A slim air valve has its pilot head screwed to the rear of its body. Pilot air crosses this joint in three passages, which must not leak outward or into each other.

Positions are x from the valve's middle and z from its sole, in mm.
- Recess in the body: x ±4.4, z 1.5 to 22, corners R1, 0.8 deep. The head's flat face closes onto its rim.
- Feed, L-shaped: x −3.7 to 0.9 at z 6.7 to 8, then x −0.1 to 0.9 up to a 1.7 hole at (0, 18.5).
- Second passage: slot, x 2 to 3.4, z 9.7 to 16.6.
- Third passage: 1.6 hole at (−2.9, 19.7).
- Two 3.5 bosses cross the joint at (2.45, 4) and (−2.45, 11).
- Air at 3 to 7 bar with traces of seal grease, −5 to 50 °C.
- 140,000 a year.

Three passages, one of them L-shaped, share a recess 8.8 mm wide. One moulded sheet follows them all, where separate O-rings would find no room. NBR withstands the grease and stays elastic at −5 °C.

The web is 0.8 mm thick and fills the recess's depth. Round each passage a bead stands 0.24 mm higher, so closing the head onto the rim squeezes it by 0.24/1.04 = 23 %. The hard faces set that squeeze, whatever the screws' torque.

The beads are 0.48 mm wide because the feed and the slot lie only 1.1 mm apart: two beads take 0.96 mm of that.

The bosses pass through notches that are open to the sides. A boss reaches x = 4.2 and the gasket ends at 4.35, so a closed hole with 0.1 mm of clearance would leave a strip of 0.05 mm, which can't be moulded soundly.

The model, in FreeCAD:

```python
"""Joint gasket."""

import FreeCAD as App
import Part
from FreeCAD import Vector

VALVE_WEB, BEAD_W, BEAD_RISE = 0.8, 0.6, 1.3  # gasket of valves; bead sizes in webs, squeezed 23%
BORE_Z = 10.5
HEAD_SCREWS = [(2.45, 4), (-2.45, 11)]
REAR_DUCT = (2.7, 15.8)
FRONT_DUCT = (-2.9, 19.7)
FEED_Z = 18.5

HEIGHT = VALVE_WEB * BEAD_RISE
BEAD = VALVE_WEB * BEAD_W


def rect(u0, u1, v0, v1, r, height=HEIGHT, grow=0):
    """A rounded rectangle in x and z, widened all round by grow, that stands from 0 along y"""
    u0, u1, v0, v1 = u0 - grow, u1 + grow, v0 - grow, v1 + grow
    return poly([(u0, v0), (u1, v0), (u1, v1), (u0, v1)], r + grow, height)


def poly(points, r, height=HEIGHT):
    """A right-angled outline in x and z with its corners rounded by r, that stands from 0 along y"""
    corners = [Vector(x, 0, z) for x, z in points]
    arcs = []
    for i, corner in enumerate(corners):
        back = (corners[i - 1] - corner).normalize()
        ahead = (corners[(i + 1) % len(corners)] - corner).normalize()
        inward = back + ahead
        middle = corner + inward * r - inward.normalize() * r
        arcs.append((corner + back * r, middle, corner + ahead * r))
    edges = []
    for i, arc in enumerate(arcs):
        edges.append(Part.Arc(*arc).toShape())
        edges.append(Part.LineSegment(arc[2], arcs[(i + 1) % len(arcs)][0]).toShape())
    return Part.Face(Part.Wire(edges)).extrude(Vector(0, height, 0))


def disc(d, centre, grow=0):
    x, z = centre
    return Part.makeCylinder(d / 2 + grow, HEIGHT, Vector(x, 0, z), Vector(0, 1, 0))


def joint_channels():
    """In the body's rear face: pilot air up to the head, and the front pilot's outlet down to the spool's rear end"""
    x, z = REAR_DUCT
    return [
        poly([(-3.7, 6.7), (0.9, 6.7), (0.9, FEED_Z), (-0.1, FEED_Z), (-0.1, 8), (-3.7, 8)], 0.3),
        disc(1.7, (0, FEED_Z)),
        rect(x - 0.7, x + 0.7, BORE_Z - 0.8, z + 0.8, 0.6),
    ]


def channel_beads():
    """The sealing beads round the joint's channels"""
    x, z = REAR_DUCT
    return [
        rect(-3.7, 0.9, 6.7, 8, 0.3, grow=BEAD),
        rect(-0.1, 0.9, 6.7, FEED_Z, 0.3, grow=BEAD),
        disc(1.7, (0, FEED_Z), grow=BEAD),
        rect(x - 0.7, x + 0.7, BORE_Z - 0.8, z + 0.8, 0.6, grow=BEAD),
    ]


def joint_outline(inset=0):
    return rect(-4.4 + inset, 4.4 - inset, 1.5 + inset, 22 - inset, 1, VALVE_WEB)


# A web that stands from 0 along the axis, with a sealing bead round each window
seal = joint_outline(0.05).multiFuse(channel_beads() + [disc(1.6, FRONT_DUCT, grow=BEAD)]).removeSplitter()

windows = joint_channels() + [disc(1.6, FRONT_DUCT)]
holes = [rect(x - 1.85 - (x < 0), x + 1.85 + (x > 0), z - 1.85, z + 1.85, 1.8) for x, z in HEAD_SCREWS]
for opening in windows + holes:
    seal = seal.cut(opening)

result = seal.removeSplitter()
Part.show(result)
```
